A cabinet has a glossy black acrylic door, 6 mm thick, which magnets hold shut. Acrylic gives a magnet nothing to pull on, so the door's inner face needs a target at two heights.

- The magnetic catch pulls with 15 N. It is 44 mm high, and its face stands 1.5 mm behind the closed door's inner face. It covers the outermost 12 mm along the door's free edge.
- At the upper place, an interlock switch of the same height and width sits above the catch, 56 mm from middle to middle. Its face is 3 mm behind the door, and it closes when steel comes within 4 mm.
- The target must serve both, and nothing may show on the door's front.
- Indoor use; the edges can be touched when the door is open.
- 40 a year.

The target has to be magnetic and shouldn't rust, which rules out 304. I take 430 stainless sheet, laser-cut and tumbled to take the sharpness off the edges.

The thickness is 1.5 mm, so that the catch touches the plate just as the door closes. The same face then lies 1.5 mm from the interlock switch, well within its 4 mm.

Catch and switch together cover 56 + 44 = 100 mm. A length of 110 mm gives 5 mm over at each end. The plate is symmetrical and can't be fitted upside down, and the lower catch uses the same one.

It has no holes, because screws would show on the front. It is bonded instead, 1 mm in from the door's edge, over an area of 24 x 110 mm. Even if only the 11 x 44 mm in front of the catch held, 15 N / 484 mm² would be 0.03 MPa, which is little for an adhesive.

The part in build123d (millimetres):

```python
"""Strike plate."""

from build123d import *

ZERO = Vector(0, 0, 0)
RIGHT, BACK, UP = Vector(1, 0, 0), Vector(0, 1, 0), Vector(0, 0, 1)


def both(size, middle=0):
    return middle - size, middle + size


def about(size, middle=0):
    return both(size / 2, middle)


def several(value):
    return list(value) if isinstance(value, (list, tuple, range)) else [value]


def at(point, way=UP, x=None):
    """The place of a piece whose z axis points that way."""
    x = x or (BACK if abs(way.X) > 0.999 else RIGHT - way * way.X)
    return Plane(point, x, way).location


def on(points, way=UP, x=None):
    return [at(point, way, x) for point in several(points)]


STRIKE = (24, 110, 1.5)


def block(xs, ys, zs, r=0, along=Axis.Z, mode=Mode.ADD):
    """A box between limits; r rounds its edges along one axis."""
    low, high = (Vector(*[pick(limits) for limits in (xs, ys, zs)]) for pick in (min, max))
    box = Solid.make_box(*(high - low), Plane(low))
    add(box.fillet(r, box.edges().filter_by(along)) if r else box, mode=mode)


def boss(d, length, points=ZERO, way=UP, mode=Mode.ADD):
    with Locations(*on(points, way)):
        Cylinder(d / 2, length, align=(Align.CENTER, Align.CENTER, Align.MIN), mode=mode)


def bore(d, depth, points=ZERO, way=UP):
    boss(d, depth, points, way, Mode.SUBTRACT)


size = STRIKE
d = 0
holes = ()
r = 2

with BuildPart() as plate:
    block(about(size[0]), about(size[1]), (0, size[2]), r)
    if holes:
        bore(d, size[2], holes)

result = plate.part
```
